- Carries a small servo motor on the end wall of a belt case and lets the belt be tightened.
- Datum: the motor's axis; x runs along the belt.
- Motor: 60 mm square, 7 mm thick flange with holes for M5 on a 70 mm circle at 45°. Its pilot is 50 mm across and 3 long.
- The motor comes through a window in the wall, 66 mm along x and 64 across.
- Wall: M5 threads at x ±23, y ±41.
- Free room on the wall: 72 x 98 mm, and 10 mm from the wall to the pulley.
- The motor must move 2 mm each way along x.
- Belt pull: 126 N at peak, about 15 mm ahead of the plate.
- Dry, inside a closed case. 300 a year.

The load is small: 126 N at 15 mm is under 2 N·m. Thread depth sets the thickness instead. The motor's M5 screws pass its 7 mm flange and need a thread beyond it, and 5 mm of mild steel gives about six turns. Aluminium would hold them less well.

A flat plate with plain holes is laser cut, then tapped; it needs no tool of its own. At 66 x 96 mm it overlaps the window by 16 mm above and below, and it still has 1 mm to spare at each end of its travel.

Four slots, 5.5 mm wide and 9.5 long, lie along the belt and give the 2 mm each way. The centre hole is 50.3 mm, so it locates the motor's pilot and takes its whole length.

CAD program (FreeCAD, mm):

```python
"""J4 motor plate."""

import math

import FreeCAD as App
import Part
from FreeCAD import Vector

CLEAR = {5: 5.5}
SERVO_60_PILOT, SERVO_60_PCD, SERVO_60_SCREW = 50, 70, 5
J4_PLATE = (66, 96)
J4_PLATE_T = 5
J4_PLATE_SCREWS = (46, 82)
PLATE_TRAVEL = 4


def circle_of(pcd, count, start=0):
    angles = [math.radians(start + k * 360 / count) for k in range(count)]
    return [(pcd / 2 * math.cos(a), pcd / 2 * math.sin(a)) for a in angles]


def corners_of(width, height):
    return [(a * width / 2, b * height / 2) for a, b in ((1, 1), (-1, 1), (-1, -1), (1, -1))]


def drill(d, at, thickness):
    return Part.makeCylinder(d / 2, thickness + 2, Vector(*at, -1))


def slot(centre, length, width, thickness):
    x, y = centre
    a, r = length / 2, width / 2
    edges = [
        Part.LineSegment(Vector(x - a, y - r, -1), Vector(x + a, y - r, -1)),
        Part.Arc(Vector(x + a, y - r, -1), Vector(x + a + r, y, -1), Vector(x + a, y + r, -1)),
        Part.LineSegment(Vector(x + a, y + r, -1), Vector(x - a, y + r, -1)),
        Part.Arc(Vector(x - a, y + r, -1), Vector(x - a - r, y, -1), Vector(x - a, y - r, -1)),
    ]
    face = Part.Face(Part.Wire([e.toShape() for e in edges]))
    return face.extrude(Vector(0, 0, thickness + 2))


width, height = J4_PLATE
plate = Part.makeBox(width, height, J4_PLATE_T, Vector(-width / 2, -height / 2, 0))
upright = [e for e in plate.Edges if e.BoundBox.ZLength > J4_PLATE_T / 2]
plate = plate.makeFillet(8, upright)

holes = [drill(SERVO_60_PILOT + 0.3, (0, 0), J4_PLATE_T)]
holes += [slot(at, PLATE_TRAVEL, CLEAR[5], J4_PLATE_T) for at in corners_of(*J4_PLATE_SCREWS)]
# motor screws
holes += [drill(SERVO_60_SCREW, at, J4_PLATE_T) for at in circle_of(SERVO_60_PCD, 4, 45)]

result = plate.cut(holes)
Part.show(result)
```
